A thin rod carries the loose weights of a hardness tester, and has one of these at each end. Rod, both buttons and a lock nut may weigh only 3 g together, because a 5:1 lever turns them into a 15 gf step of force.

The rod is 3 mm thick with M2 threads at its ends. The lower button picks up ring weights with a 5 mm bore, 195 g in all. When parked it rests on the flat floor of a cup, over a 6 mm hole that should centre the rod to about 0.2 mm; on its way in it passes a 14.5 mm bore. The upper button hangs on a knife edge 8 mm long, and is screwed up or down to set a gap of 0.1 mm before the nut locks it. One part should serve both ends; 800 are made a year.

Weight rules out brass: two buttons of this size would weigh 4.1 g, more than the whole 3 g allowed. In 6061 they weigh 1.3 g. They are turned and tapped from bar.

The disc is 10 mm in diameter and 3 thick. That overlaps a weight's 5 mm bore by 2.5 mm all round, covers the 8 mm knife edge, and passes the 14.5 mm bore with 2.25 mm to spare.

One face is flat. At the bottom of the rod it looks up and carries the weights; at the top the button is turned over, and the same face lies on the knife edge. The other face has a cone 1 mm high and 5.6 mm across at its root. It drops into the cup's 6 mm hole and centres the parked rod to 0.2 mm, while the flat round it rests on the floor. At the top the cone's end is a seat for the lock nut.

CAD program (FreeCAD, mm):

```python
"""Rod button."""

import FreeCAD as App
import Part
from FreeCAD import Vector

BUTTON_D, BUTTON_T, BUTTON_CONE = 10, 3, (5.6, 1)
HANGER_STUD = 2


def turned(*profile):
    """Revolves a closed profile of (diameter, z) about z."""
    points = [Vector(d / 2, 0, z) for d, z in profile]
    face = Part.Face(Part.makePolygon(points + points[:1]))
    return face.revolve(Vector(0, 0, 0), Vector(0, 0, 1), 360)


cone, high = BUTTON_CONE
chamfer = 0.2
button = turned(
    (HANGER_STUD, -high),
    (cone - 2 * high, -high),
    (cone, 0),
    (BUTTON_D - 2 * chamfer, 0),
    (BUTTON_D, chamfer),
    (BUTTON_D, BUTTON_T - chamfer),
    (BUTTON_D - 2 * chamfer, BUTTON_T),
    (HANGER_STUD, BUTTON_T),
)

result = button
Part.show(result)
```
